Twenty tool pockets ride round on an upright carousel. A fixed track must hold each at its radius, or it would slide along its guide.

Measure from the carousel's axis, angles from the rear, turning upward.

- Every pocket has a pin of nylon with 30% glass, 12 mm across, at radius 268. Its end stays 5 mm from the flat face of the bracket that carries the track.
- At 270° a fork, 39.7 mm wide, takes over the lowest pin and moves it down and up. Its own groove has its outer flank at radius 274.02.
- M6 screws come through 6.6 mm holes in the bracket at radius 285, at 35, 90, 145, 195 and 305°.
- An M8 sensor passes through at radius 280.5, 126°. Steel plungers pass it at that radius, 15.3 mm from the bracket.

Pocket and tool weigh up to 3.5 kg; at 120°/s a pin carries about 41 N. Some coolant mist. 400 machines a year, one track each.

The track is a flat ring with a groove, open at the bottom for the fork.

**Groove.** It is 12.2 mm wide and 8 mm deep, and the pins enter 7 mm. Its outer flank is at radius 274.02, like the fork's, because the lowest pocket hangs on that flank: the pin crosses from ring to fork without a step, as long as the two flanks are in line. The rest of the play, 0.2 mm, is on the inner side.

**Gap.** At 41 mm it leaves the fork 0.65 mm on each side.

**Section.** The ring is 12 mm thick, which keeps 4 mm under the groove and 3.3 mm between its face and the passing plungers. It runs from radius 248 to 295. The outer land is the wider one, since it takes the tapped M6 holes and the 8.5 mm hole for the sensor.

**Placing.** Nothing in the ring itself places it: in the bracket's 6.6 mm holes it can shift by 0.3 mm, and the pin then meets a step of that size at the fork. So before the screws are tightened, the ring is set to the raised fork with a gauge, an arc 12 mm wide with an outer radius of 274, laid against the outer flanks of both.

**Free end.** On the bracket's five screws alone, some 350 mm of the ring is unheld, from 195° to the gap. One pin's 41 N bends that end out by about 0.05 mm, and the pins behind it add to that. So the ring has a sixth M6 hole, at radius 285, 258°. Some 40 mm stays free beyond it. Even if the ring can tilt on that screw, the bend falls with the square of the free length: 0.05 × (40 / 350)², or less than 0.001 mm. The bracket's designer is asked for a 6.6 mm hole to match, with the bracket 20 mm thick there as at the other five, so that the same M6 x 30 screw fits.

Aluminium is strong enough for 41 N, but the glass in the pins scours it when bare. So the ring is hard-anodised, 0.03 mm thick and with its threads plugged, before it is fitted. Half of that thickness grows outward, which takes 0.03 mm from the groove's play and still lets the gauge in. The ring is routed from plate on a vacuum table, groove and outline in the same holding, so they share one centre.

The part in build123d (millimetres):

```python
"""Track ring, of aluminium plate, hard-anodised 0.03 with its threads plugged."""

import math
from functools import cache
from build123d import *

Z_TRAVEL = 394
TABLE_TOP = 770
SPINDLE_Y, NOSE_GAP = 765, 152  # spindle axis; least distance from nose to table
NOSE_Z = TABLE_TOP + NOSE_GAP + Z_TRAVEL
CAP_HEAD = {4: (7, 3), 5: (8.5, 4), 6: (10, 5), 8: (13, 6), 10: (16, 8), 12: (18, 10), 14: (21, 12), 16: (24, 14)}  # ISO 4762: head, key
BUTTON_HEAD = {4: (7.6, 2.2, 2.5), 5: (9.5, 2.75, 3), 6: (10.5, 3.3, 4), 8: (14, 4.4, 5)}  # ISO 7380: head, height, key
CUT = Mode.SUBTRACT
RIGHT = (1, 0, 0)
BACK = (0, 1, 0)


def spot(axis, w, u=0, v=0):
    return Vector({"X": (w, u, v), "Y": (u, w, v), "Z": (u, v, w)}[axis])


def rect(u0, u1, v0, v1, r=0):
    """Its edges are numbered bottom, right, top, left."""
    return [(u0, v0, r), (u1, v0, r), (u1, v1, r), (u0, v1, r)]


def contour(points, lay, closed=True):
    """A wire through (u, v) or (u, v, corner radius); lay puts a point into space."""
    corners = []
    for k, (u, v, *r) in enumerate(points):
        p = Vector(u, v)
        if r and r[0]:
            a, b = ((Vector(*points[j % len(points)][:2]) - p).normalized() for j in (k - 1, k + 1))
            half = math.acos(a.dot(b)) / 2
            corner = [p + a * (r[0] / math.tan(half)), p + (a + b).normalized() * (r[0] / math.sin(half) - r[0]), p + b * (r[0] / math.tan(half))]
        else:
            corner = [p]
        corners.append([lay(q.X, q.Y) for q in corner])
    edges = []
    for k, corner in enumerate(corners):
        if len(corner) == 3:
            edges.append(Edge.make_three_point_arc(*corner))
        onward = corners[(k + 1) % len(corners)][0]
        if (closed or k < len(corners) - 1) and (onward - corner[-1]).length > 1e-6:
            edges.append(Edge.make_line(corner[-1], onward))
    return Wire(edges)


def prism(axis, a, b, *outlines, mode=Mode.ADD):
    """Extrudes sketches along an axis from a to b."""
    add([Solid.extrude(Face(contour(o, lambda u, v: spot(axis, a, u, v))), spot(axis, b - a)) for o in outlines], mode=mode)


def block(x0, x1, y0, y1, z0, z1, r=0, mode=Mode.ADD):
    prism("Z", z0, z1, rect(x0, x1, y0, y1, r), mode=mode)


def rod(axis, a, b, d, *centres, mode=Mode.ADD):
    """Cylinders along an axis from a to b."""
    add([Solid.make_cylinder(d / 2, abs(b - a), Plane(spot(axis, min(a, b), *c), z_dir=spot(axis, 1))) for c in centres or [(0, 0)]], mode=mode)


def bore(axis, a, b, d, *centres):
    rod(axis, a, b, d, *centres, mode=CUT)


def turned(*profile, mode=Mode.ADD):
    """Revolves (radius, z) about Z."""
    add(Solid.revolve(Face(contour(profile, lambda r, z: Vector(r, 0, z))), 360, Axis.Z), mode=mode)


def circle(d, n, start=0, centre=(0, 0)):
    """n places on a pitch circle."""
    return [polar(d / 2, start + 360 * k / n, centre) for k in range(n)]


def polar(r, angle, centre=(0, 0)):
    return centre[0] + r * math.cos(math.radians(angle)), centre[1] + r * math.sin(math.radians(angle))


def hexagon(across_flats, centre=(0, 0)):
    return circle(across_flats / math.cos(math.radians(30)), 6, 0, centre)


def frame(origin, z_dir, x_dir=None):
    return Plane(origin, x_dir=x_dir, z_dir=z_dir).location


@cache
def make_cap_screw(d, length):
    head, key = CAP_HEAD[d]
    with BuildPart() as screw:
        turned((0, -length), (d / 2 - 0.6, -length), (d / 2, 0.6 - length), (d / 2, 0), (head / 2, 0), (head / 2, 0.9 * d), (head / 2 - 0.1 * d, d), (0, d))
        prism("Z", 0.45 * d, d, hexagon(key), mode=CUT)
    return screw.part


@cache
def make_button_screw(d, length):
    head, high, key = BUTTON_HEAD[d]
    with BuildPart() as screw:
        turned((0, -length), (d / 2 - 0.5, -length), (d / 2, 0.5 - length), (d / 2, 0), (head / 2, 0), (head / 2, 0.15 * high), (0.45 * head, 0.4 * high), (0.21 * head, high), (0, high))
        prism("Z", 0.4 * high, high, hexagon(key), mode=CUT)
    return screw.part


class Screws:
    """A pattern of like screws. Their heads bear at `at` on the axis, on the side that its sign gives ("+Z": from above)."""

    def __init__(self, d, length, side, at, points, within=Location(), button=False):
        self.d, self.length, self.button = d, length, button
        self.places = [within * frame(spot(side[1], at, *p), spot(side[1], int(side[0] + "1"))) for p in points]
        self.way = tuple(round(v, 4) for v in Plane(self.places[0]).z_dir)
        self.bought = {"bought": f"ISO7380 M{d}x{length}", "finish": "zinc steel"} if button else {"bought": f"ISO4762 M{d}x{length}"}

    def copies(self):
        screw = (make_button_screw if self.button else make_cap_screw)(self.d, self.length)
        return [place * screw for place in self.places]

    def cutters(self, d, z0, z1, origin):
        return [Solid.make_cylinder(d / 2, z1 - z0, Plane(origin.inverse() * place * Pos(0, 0, z0))) for place in self.places]


def tap(*patterns, origin=Location()):
    add([c for s in patterns for c in s.cutters(s.d, -s.length - s.d / 2, 0, origin)], mode=CUT)


SENSOR_D = 8
ARM_SWING = 41  # degrees that the tool changer's arm turns from its park to the tools; here it only helps to place the carousel
ARM_R = 250
POCKET_X, POCKET_Y = polar(2 * ARM_R, 90 + ARM_SWING, (0, SPINDLE_Y))
POCKET_R = 344
POCKET_STROKE = 200
POCKET_PIN = 76
DETENT_Z = 63.5
CAROUSEL_Z = NOSE_Z + POCKET_STROKE + POCKET_R
CAROUSEL = frame((POCKET_X, POCKET_Y, CAROUSEL_Z), RIGHT, BACK)  # x to the rear, y up, z to the right, from the tools' plane
DISC_R = 508
TRACK_R = POCKET_R - POCKET_PIN
TRACK_FACE = 32
BRACKET_FACE = 44
BRACKET_BACK = 64
COUNT_SENSOR_AT = polar(POCKET_R - DETENT_Z, 126)
TRACK_HOLES = [polar(TRACK_R + 17, a) for a in (35, 90, 145, 195, 258, 305)]  # the one at 258 holds the long end beside the fork
TRACK_SCREWS = Screws(6, 30, "+Z", BRACKET_BACK, TRACK_HOLES, CAROUSEL)


def track_groove():
    turned(*rect(TRACK_R - 6.2, TRACK_R + 6.02, TRACK_FACE, TRACK_FACE + 8), mode=CUT)


with BuildPart() as ring:
    turned(*rect(TRACK_R - 20, TRACK_R + 27, TRACK_FACE, BRACKET_FACE))
    track_groove()
    block(-20.5, 20.5, -DISC_R, 0, TRACK_FACE, BRACKET_FACE, mode=CUT)
    bore("Z", TRACK_FACE, BRACKET_FACE, SENSOR_D + 0.5, COUNT_SENSOR_AT)
    tap(TRACK_SCREWS, origin=CAROUSEL)

result = ring.part
```
